A robot's power board hangs beneath a panel that lies on two sloping braces, and a technician must pull its fuses from above without removing anything. Positions are u across from the centre line and v up the slope from the braces' foot, in mm. The braces cover u ±62.5 to ±87.5, and brackets welded to them have M3 threads at u ±50.5, v 298 and 322, up to 0.5 out of place. Posts rise from the braces at v 230 and below. The board hangs 30 below on M3 pillars at u -51 and 35, v 263 and 357. Its four blade fuses stand in a row across the slope at 12.5 pitch, centred on u -11, v 327. Pulling one takes up to 40 N. It works indoors; five are made a year.

The panel lies just above live fuses, so I want an insulator, and a clear one lets the technician see a blown fuse. That means 4 mm acrylic, laser-cut.

A window of 58 x 34 mm is centred on the fuse row. The outer fuses are 37.5 mm apart, so about 10 mm is left beyond the middle of each for a puller. Its corners have a 4 mm radius, because acrylic cracks from sharp inside corners.

The window leaves 77 mm of the panel's 111 mm. A pull from above lifts the panel off the braces, so its screws in the brackets hold it, 101 mm apart. 40 N in the middle of that gives 1.01 N m, or about 5 MPa there.

The lower edge is at v 253, which keeps it clear of the posts. Holes over the welded threads are 4 mm, to absorb their error, and those for the pillars 3.4 mm. On the left the panel runs to u -107, past the brace.

The model, in CadQuery:

```python
"""Sloping shelf. x is u; y runs down the slope, so y = -v; z = 0 is the face that lies on the braces."""

import cadquery as cq

SIDES = (-1, 1)  # left (negative u) and right
CLEAR = {3: 3.4, 4: 4.5, 5: 5.5, 6: 6.6}  # clearance holes, ISO 273 medium
PLAY_HOLE = 4  # for an M3 screw that meets a welded piece: 0.5 of play each way
TUBE = 25
FRAME_W = 175
BAR_L = FRAME_W - 2 * TUBE
TAB_HOLES = 24
TAB_HOLE_IN = 12
SLOPE_TAB_Y = -310
SHEET, CORNER = 4, 2
SLOPE_X, SLOPE_Y = (-107, FRAME_W / 2), (-364, -253)
POWER_W = 96
POWER_L = 104
POWER_AT = (-8, -310)
POWER_HOLES = [(s * (POWER_W / 2 - 5), e * (POWER_L / 2 - 5)) for s in SIDES for e in (-1, 1)]
FUSES_AT = (-3, -17)
FUSE_WINDOW = (58, 34)  # in the sloping shelf: the fuses are pulled through it


def tab_screws(y):
    """The four threads of a pair of tabs."""
    return [(s * (BAR_L / 2 - TAB_HOLE_IN), y + e * TAB_HOLES / 2) for s in SIDES for e in (-1, 1)]


def shifted(points, at):
    return [(x + at[0], y + at[1]) for x, y in points]


POWER_POSTS = shifted(POWER_HOLES, POWER_AT)

shelf = (
    cq.Workplane("XY")
    .center(sum(SLOPE_X) / 2, sum(SLOPE_Y) / 2)
    .rect(SLOPE_X[1] - SLOPE_X[0], SLOPE_Y[1] - SLOPE_Y[0])
    .extrude(SHEET)
    .edges("|Z")
    .fillet(CORNER)
)

for d, places in ((PLAY_HOLE, tab_screws(SLOPE_TAB_Y)), (CLEAR[3], POWER_POSTS)):
    shelf = shelf.cut(cq.Workplane("XY").pushPoints(places).circle(d / 2).extrude(SHEET))

window = (
    cq.Workplane("XY")
    .center(*POWER_AT)
    .center(*FUSES_AT)
    .rect(*FUSE_WINDOW)
    .extrude(SHEET)
    .edges("|Z")
    .fillet(2 * CORNER)
)

result = shelf.cut(window)
```
